The leg section of a treatment table rocks 15° each way about a lengthwise shaft, which turns with it in two bearing inserts of 25 mm bore, locked by grub screws. From the front face of the section's rear plate, the inserts' middles lie at 32 and 282 mm, and a second plate with a 25 mm hole spans 316 to 324 mm. The rear plate is 8 mm thick with a 20 mm hole and must be held fast to the shaft, which goes in from the second plate's side after the bearings are in place. The second plate loads it with up to 3 kN across; a separate drive supplies the torque.

Because the shaft enters through the second plate and both inserts, it has one diameter over its whole working length: 24.96 mm, which slides into the 25 mm bores. It is turned and ground from C45.

At the inner end it steps down to a 19.95 mm spigot. The shoulder meets the rear plate. The spigot is 7.5 mm long, 0.5 mm shorter than the plate is thick, so an M8 screw and washer in its end clamp the plate and not the spigot. The thread is 22 mm deep.

The body is 326 mm long and ends 2 mm past the second plate. The load acts 38 mm beyond the outer bearing: 3000 × 38 = 114 N m, or 74 N/mm² in a 25 mm bar.

Chamfers of 0.8 mm break both ends, and the one on the spigot leads it into the rear plate. The shoulder's edge is the first of the 24.96 mm body to enter the 25 mm bores, with only 0.02 mm to spare all round, and a sharp one could catch in them. A 0.5 mm chamfer leads it in and leaves the shoulder a seat 2 mm wide.

The model, in FreeCAD:

```python
"""Roll shaft."""

import FreeCAD as App
import Part
from FreeCAD import Vector

PLATE = 8
PIN_D, PIN_PLAY, PIN_THREAD, PIN_THREAD_L = 20, 0.05, 8, 22  # spigot: its hole in the rear plate, its play there, its thread and the thread's depth
END_PLAY = 0.5
LEAD_IN = 0.8
SHOULDER_LEAD_IN = 0.5  # on the shoulder's edge, the first of the body to enter the bearings
SHAFT_D = 25
SHAFT_PLAY = 0.04
CRADLE_X = (284, 608)
d = SHAFT_D - SHAFT_PLAY
length = CRADLE_X[1] - CRADLE_X[0] + 2
spigot_d = PIN_D

spigot = PLATE - END_PLAY
r = d / 2
spigot_r = (spigot_d - PIN_PLAY) / 2
thread_r = PIN_THREAD / 2

# half section, from the bottom of the threaded hole round to the far end
profile = Part.makePolygon([
    Vector(0, 0, PIN_THREAD_L - spigot),
    Vector(thread_r, 0, PIN_THREAD_L - spigot),
    Vector(thread_r, 0, -spigot),
    Vector(spigot_r - LEAD_IN, 0, -spigot),
    Vector(spigot_r, 0, LEAD_IN - spigot),
    Vector(spigot_r, 0, 0),
    Vector(r - SHOULDER_LEAD_IN, 0, 0),
    Vector(r, 0, SHOULDER_LEAD_IN),
    Vector(r, 0, length - LEAD_IN),
    Vector(r - LEAD_IN, 0, length),
    Vector(0, 0, length),
    Vector(0, 0, PIN_THREAD_L - spigot),
])
bar = Part.Face(profile).revolve(Vector(0, 0, 0), Vector(0, 0, 1), 360)

result = bar
Part.show(result)
```
